- Keeps dirt out of an air port during storage and transport. It is pulled out by hand and thrown away.
- Datum: the flat face round the port, 14.7 mm wide.
- The port is threaded Rp 1/8: crests 8.6 mm across, 9.25 mm deep, with a 90° countersink 10.4 mm across at the face.
- The plug may stand at most 2.7 mm above the face, or it takes the knocks when the cylinder lies on a bench.
- It must stay in when shaken, holding about 10 N, yet come out with a fingernail. It must leave no shreds in the thread.
- No pressure. -10 to 70 °C.
- Two per cylinder, 40,000 a year.

Soft LDPE gives way to the thread instead of shedding, and 40,000 a year suits an injection mould parted under the rim.

The plug is a hollow stepped cup with walls of 0.8 to 1.1 mm, which thicken to about 1.7 mm at the step. Its body is 8.4 mm across and clears the 8.6 mm crests. Only three narrow ribs, 8.9 mm across, are gripped, 0.15 mm deep each. That should hold about 10 N, to be tested; a full ring with the same bite would be much harder to pull.

A cone below the face centres the plug in the countersink, and the tip tapers to 7.6 mm to find the hole.

The 12 mm rim stands 1.4 mm off the face on a 10.8 mm neck, so a nail gets under it. The top is 2.4 mm above the face, inside the 2.7 mm allowed.

The model, in FreeCAD:

```python
"""Port plug."""

import math
import FreeCAD as App
import Part
from FreeCAD import Vector

PORT_MOUTH_D = 10.4
PORT_DRILL_D = 8.6  # the thread's crests
PLUG_RIM_D = 12
PLUG_RIM_T = 1
PLUG_NECK_D = 10.8
PLUG_NECK_L = 1.4  # holds the rim off the flat, so that a nail gets under it
PLUG_STEP_Z = 1.2
PLUG_WALL = 0.8
PLUG_L = 4.5
PLUG_SEAT_D = PORT_MOUTH_D - 0.2  # a cone that centres it in the port's countersink
PLUG_D = PORT_DRILL_D - 0.2  # clears the thread's crests
PLUG_RIBS = 3
PLUG_RIB_D = PORT_DRILL_D + 0.3  # the crests bite into the ribs alone, which hold about 10 N
PLUG_RIB_W = 0.6
PLUG_BAND_L = 3
PLUG_MOUTH_D = 7
PLUG_TIP_D = 7.6
PLUG_PIP_D = 3
PLUG_PIP_H = 0.3
ORIGIN, AXIS_Z = Vector(0, 0, 0), Vector(0, 0, 1)


def half_section(*corners):
    """The half section of a round piece about z, from its corners as (diameter, z)."""
    points = [Vector(d / 2, 0, z) for d, z in corners]
    return Part.Face(Part.makePolygon(points + points[:1]))


def rim(shape, d, z):
    """The round edges of diameter d at height z."""
    return [e for e in shape.Edges if isinstance(e.Curve, Part.Circle)
            and abs(2 * e.Curve.Radius - d) < 1e-3 and abs(e.Curve.Center.z - z) < 1e-3]


floor_d, floor_z = PLUG_TIP_D - 2 * PLUG_WALL, PLUG_WALL - PLUG_L
step_d, top_z = PLUG_NECK_D - 2 * PLUG_WALL, PLUG_NECK_L + PLUG_RIM_T
cone_z = (PLUG_D - PLUG_SEAT_D) / 2
rib = half_section((PLUG_TIP_D, -PLUG_L), (PLUG_RIB_D, -PLUG_BAND_L), (PLUG_RIB_D, 0), (PLUG_TIP_D, 0))

# A stepped cup with a rim
plug = half_section((0, -PLUG_L), (PLUG_TIP_D, -PLUG_L), (PLUG_D, -PLUG_BAND_L), (PLUG_D, cone_z), (PLUG_SEAT_D, 0),
                    (PLUG_NECK_D, 0), (PLUG_NECK_D, PLUG_NECK_L), (PLUG_RIM_D, PLUG_NECK_L), (PLUG_RIM_D, top_z), (step_d, top_z),
                    (step_d, PLUG_STEP_Z), (PLUG_MOUTH_D, PLUG_STEP_Z), (floor_d, floor_z), (0, floor_z)).revolve(ORIGIN, AXIS_Z, 360)
plug = plug.makeFillet(PLUG_WALL, rim(plug, PLUG_MOUTH_D, PLUG_STEP_Z))
plug = plug.makeFillet(PLUG_WALL / 2, rim(plug, PLUG_RIM_D, top_z) + rim(plug, step_d, top_z) + rim(plug, floor_d, floor_z))
plug = plug.makeFillet(PLUG_WALL / 4, rim(plug, step_d, PLUG_STEP_Z) + rim(plug, PLUG_NECK_D, PLUG_NECK_L) + rim(plug, PLUG_D, cone_z))

# Gripping ribs
for k in range(PLUG_RIBS):
    section = rib.rotated(ORIGIN, AXIS_Z, (k + 0.5) * 360 / PLUG_RIBS)
    plug = plug.fuse(section.revolve(ORIGIN, AXIS_Z, math.degrees(2 * PLUG_RIB_W / PLUG_RIB_D)))

pip = Part.makeCone(PLUG_PIP_D / 2, PLUG_PIP_D / 4, PLUG_PIP_H, Vector(0, 0, floor_z))
result = plug.fuse(pip)
Part.show(result)
```
